This shaft takes 25 N m, at times 50, from a motor's rotor to a coupling at 2,900 rpm, with 1,400 N sideways at the middle of the coupling end and 900 N of thrust towards the motor. Counted back from the coupling's shoulder, the coupling covers -80 to 0 (bore 32 mm, key 10 x 8 x 63, 35 over the key, drawn on by an M12 screw); 35 mm lip seals run at 2.5 to 9.5 and 294.5 to 301.5; 35 mm bearings sit at 14 to 35, held both ways, and at 272 to 289; the rotor core, bore 42, fills 73 to 233 and is pressed on from behind; and a fan hub with a 28 mm bore and a flat 11 mm from the axis sits at 305 to 321, held by a circlip. The yearly need is 20,000.

The diameters step up from both ends to a 44 mm collar, so coupling, bearings, core and fan each slide on from their own side and stop at a shoulder. That suits turning from bar; C45 is strong enough without hardening, but too soft under the seals. Their lips rub at 3.14 x 0.0349 x 2,900 / 60 = 5.3 m/s, and above 4 m/s seal makers ask for about 55 HRC; plain C45 has under 20, so the lips would wear grooves and leak. Both seal tracks are therefore induction-hardened to 55 HRC, at least 0.5 mm deep after grinding, from 2 to 10 and from 294 to 302. The front band stops short of the circlip's groove, which begins at 12.4, so the groove's corners stay tough. The hardening comes between turning and grinding, so that grinding trues what the heat has moved.

The side load matters most at the front circlip's groove, 33 mm across: 1,400 x 54 / 3,528 = 21 MPa, low even with a notch factor of three. The thrust reaches the bearing through that circlip, at 900 / 101 = 9 MPa on the groove's wall.

Bearing seats are ground to 35.01 mm. The seal tracks are 34.9, so the bearings pass over them without scoring. The core's seat is 0.05 mm oversize and needs no key: 2 MPa of grip would already hold 0.1 x 2 x 21,100 x 21 = 89 N m.

The keyway is 9.98 mm wide, which keeps the key tight. Centres at both ends serve the grinding, and the front one holds the M12 thread.

The model, in build123d:

```python
"""Shaft."""

from math import radians, tan
from build123d import *

ROTOR_PRESS = 0.05
CORE_X0 = 73
CORE_L = 160
CORE_X1 = CORE_X0 + CORE_L
END_R, END_L, END_TAP, END_DRILL, CENTRE_DEPTH = 16, 80, 28, 37, 4.5
CENTRE_D, CENTRE_RELIEF = 18.1, (13, 9.5)  # DIN 332-D M12, mouth of the 60 degree seat and the relief behind it
KEY_W = 10
KEY_H = 8
KEY_L = 63
KEY_X = -44
KEY_DEPTH = 5
KEYWAY_W = KEY_W - 0.02  # P9, a tight seat
JOURNAL_R, JOURNAL_FIT, JOURNAL_GROOVE, COLLAR_R, SEAT_R = 17.5, 0.005, (16.5, 1.6), 22, 21  # seats k5, groove DIN 471
TRACK_R = JOURNAL_R - 0.05  # h11 under the seals, so that the bearings pass without scoring it; induction-hardened to 55 HRC at x = 2 to 10 and 294 to 302
TAIL_R, TAIL_FLAT, TAIL_X, TAIL_GROOVE = 14, 11, 325, (13.3, 1.6)  # groove DIN 471
FRONT_X = 14
FRONT_W = 21
REAR_X = 272
REAR_W = 17
FAN_X = 305
FAN_HUB_L = 16
UP, DOWN = (Align.CENTER, Align.CENTER, Align.MIN), (Align.CENTER, Align.CENTER, Align.MAX)


def outline(*corners):
    """A polygon through (u, v), or (u, v, radius) where the corner is rounded."""
    points = [c[:2] for c in corners]
    clockwise = sum(a[0] * b[1] - b[0] * a[1] for a, b in zip(points, points[1:] + points[:1])) < 0
    with BuildSketch() as shape:
        Polygon(*(points[::-1] if clockwise else points), align=None)
        for u, v, r in (c for c in corners if len(c) == 3):
            fillet(shape.vertices().sort_by_distance((u, v, 0))[0], r)
    return shape.sketch


def across(x):
    return Plane.YZ.offset(x)


def level(z):
    return Plane.XY.offset(z)


def shaft_profile(stock=0):
    """(x, r) from the drive end; stock stays on the seats that are ground."""
    end, track, journal, seat = (r + stock for r in (END_R, TRACK_R, JOURNAL_R + JOURNAL_FIT, SEAT_R + ROTOR_PRESS / 2))
    return [(-END_L, end - 1), (1 - END_L, end), (0, end), (0, track - 0.6), (1.6, track), (FRONT_X - 1, track), (FRONT_X, journal), (FRONT_X + FRONT_W, journal),
            (FRONT_X + FRONT_W, COLLAR_R), (CORE_X0, COLLAR_R), (CORE_X0, seat), (CORE_X1, seat), (CORE_X1 + 2, SEAT_R - 0.1), (REAR_X, SEAT_R - 0.1),
            (REAR_X, journal), (REAR_X + REAR_W, journal), (REAR_X + REAR_W + 1, track), (FAN_X - 2, track), (FAN_X, track - 0.8),
            (FAN_X, TAIL_R), (TAIL_X - 1, TAIL_R), (TAIL_X, TAIL_R - 1)]


with BuildPart() as shaft:
    revolve(outline((-END_L, 0), *shaft_profile(), (TAIL_X, 0)), Axis.X)
    for x, (floor, width) in ((FRONT_X - JOURNAL_GROOVE[1], JOURNAL_GROOVE), (FAN_X + FAN_HUB_L, TAIL_GROOVE)):
        revolve(outline((x, floor), (x + width, floor), (x + width, COLLAR_R), (x, COLLAR_R)), Axis.X, mode=Mode.SUBTRACT)
    with BuildSketch(level(END_R - KEY_DEPTH)):
        with Locations((KEY_X, 0)):
            SlotOverall(KEY_L, KEYWAY_W)
    extrude(amount=KEY_H, mode=Mode.SUBTRACT)
    with Locations((FAN_X, 0, TAIL_FLAT)):  # the flat that drives the fan
        Box(TAIL_X - FAN_X, 2 * TAIL_R, TAIL_R, align=(Align.MIN, Align.CENTER, Align.MIN), mode=Mode.SUBTRACT)
    with Locations(across(-END_L)):  # M12, to draw a coupling on
        Hole(6, END_TAP)
        Hole(5.1, END_DRILL)
        Hole(CENTRE_RELIEF[0] / 2, CENTRE_RELIEF[1])
        Cone(CENTRE_D / 2, 0, CENTRE_D / 2 / tan(radians(30)), align=UP, mode=Mode.SUBTRACT)
    with Locations(across(TAIL_X)):
        Cone(0, CENTRE_DEPTH * tan(radians(30)), CENTRE_DEPTH, align=DOWN, mode=Mode.SUBTRACT)

result = shaft.part
```
